Each food shelf of a serving robot has a plastic tray, and this part carries it between two side blocks. One design serves all three levels: 600 a year. Origin at the shelf's centre, front is −y.

- Load: 100 N of dishes, at worst 140 mm ahead of centre.
- The blocks stand on it at x ±176.5 to ±186.5, y ±32, with M4 threads at (±181.5, ±6). The uprights' faces are at x ±186.5.
- The tray's floor lies on top. Its skirt leaves 352.5 × 402.5 with 112 corners and is cut away over y ±32.5 at both blocks, and its M4 studs are at (±75, ±178).
- A light board sits 8 mm above the underside on M3 standoffs at (±58, −187).
- A camera housing hangs below one shelf by M3 screws at (±50, −168); its lead needs a bush for a 14 mm hole at (0, −166).
- A round lid turns below. It comes within 3 mm along the middle line, y = 0, and is 63 mm away at y −140, so the carrier may not sag more than 1.5 mm along that line.
- Under the lowest shelf lies the body's fixed floor instead: 3 mm down at y = 0, 6 mm at y −140 and 7 mm at the front edge. Neither the carrier nor the tray's screw heads, 2.2 mm high, may touch it.

Sag decides the thickness. With 100 N in the middle of a 363 mm span, a 4 mm aluminium sheet about 390 wide sinks some 0.7 mm. It is held only at its narrow ends, but even if just half the width works, the sag is 1.4 mm and stays within the 1.5 mm allowed. Dishes 140 mm ahead also tip the front edge down. Half the width twists by 7,000 × 181 / (26,000 × 195 × 4³ / 3) = 0.012 rad, which is 2.3 mm at the edge; with 1.4 mm of sag and 1.2 mm of bending ahead of the middle, the edge dips some 5 mm. The lids are over 60 mm below there, but the lowest shelf has only 7 mm. Its front screw heads have 4.5 mm, and dip by 3 to 4 mm. That is close for so rough a sum, so the first robot's lowest shelf must be tried with 100 N at the front. If it touches, all carriers go to 5 mm sheet, which halves the dip; the blocks' feet then become 1 mm shorter and the tray's floor 1 mm higher.

Everything else lies in one plane, so it is a laser-cut sheet of 5052-H32, drilled, tapped and powder coated. The main outline is 351 × 401 with 111.5 corners and slips inside the tray's skirt. Two ears, 64 wide, reach under the blocks and stop 0.2 mm short of each upright.

Front-heavy dishes twist each ear with 7 N m: 3 × 7,000 / (64 × 4²) = 21 MPa, which is low for this alloy.

The light board's holes are 4.2 mm, for pressed-in standoffs. All three carriers have the camera's threads and lead hole, so there is only one part to stock.

The model, in CadQuery:

```python
"""Carrier."""

import cadquery as cq

SIDES = (-1, 1)
CLEAR = {3: 3.4, 4: 4.5, 5: 5.5, 6: 6.6, 10: 10.5}
LIGHT_HOLES = [(s * 58, 0) for s in SIDES]
LIGHT_Y = -187
UPRIGHT_X = 186.5
TRAY = (358, 408)
TRAY_R = 115
CARRIER_T = 4
TRAY_SCREWS = [(s * 75, t * 178) for s in SIDES for t in SIDES]
PIVOT_T = 10
PIVOT_HALF = 32
PIVOT_FEET = (-6, 6)
WAY_D = 14
POD_SCREWS = [(s * 50, -168) for s in SIDES]
POD_WAY = (0, -166)


def shifted(points, by):
    return [(x + by[0], y + by[1]) for x, y in points]


def rounded_plate(width, height, radius):
    return (
        cq.Workplane("XY")
        .box(width, height, CARRIER_T, centered=(True, True, False))
        .edges("|Z")
        .fillet(radius)
    )


CARRIER_SCREWS = [(s * (UPRIGHT_X - PIVOT_T / 2), y) for s in SIDES for y in PIVOT_FEET]

CARRIER_HOLES = {
    WAY_D: [POD_WAY],
    CLEAR[4]: TRAY_SCREWS + CARRIER_SCREWS,
    4.2: shifted(LIGHT_HOLES, (0, LIGHT_Y)),
    3: POD_SCREWS,
}

part = rounded_plate(TRAY[0] - 7, TRAY[1] - 7, TRAY_R - 3.5).union(
    rounded_plate(2 * UPRIGHT_X - 0.4, 2 * PIVOT_HALF, 2)
)
for d, points in CARRIER_HOLES.items():
    part = part.cut(cq.Workplane("XY").pushPoints(points).circle(d / 2).extrude(CARRIER_T))

result = part
```
